- Job: set the preload of a crank's pair of tapered bearings, by filling the space between the upper bearing's cup and the circlip that holds it down.
- The space is nominally 0.5 mm high, measured from the cup's end face, and differs from unit to unit.
- Everything sits in a 22 mm bore. The cup's end face runs from 17.5 to 21.4 mm diameter, and the circlip's inner edge is at 17.4 mm.
- A sleeve 14.5 mm across turns through the middle and must not be touched.
- Thrust: about 1.1 kN at the joint's peak torque, with no turning. Greased.
- Needed: 10,000 a year.

The thickness is the working dimension and has to be fitted to each crank, so the part should be simple to grind flat. It is a plain ring blanked from hardened spring-steel strip, ground on its face to the thickness needed, nominally 0.5 mm, and tumbled.

Its outside is 21.8 mm, so it drops into the 22 mm bore with 0.1 mm a side and lies square on the cup. The 18 mm bore keeps it on the cup's end face and 1.75 mm clear of the turning sleeve. The ring that remains is 1.9 mm wide and bears on the cup over about 105 mm². At 1.1 kN that is under 11 MPa, so the shim won't settle and lose the preload.

CAD program (OpenSCAD, mm):

```openscad
// Cup shim.

$fn = 96;

shim_d = 21.8;
shim_bore = 18;
shim_t = 0.5;  // ground to the thickness that preloads the crank's bearings

eps = 0.01;

difference() {
    cylinder(d = shim_d, h = shim_t);
    translate([0, 0, -eps])
        cylinder(d = shim_bore, h = shim_t + 2 * eps);
}
```
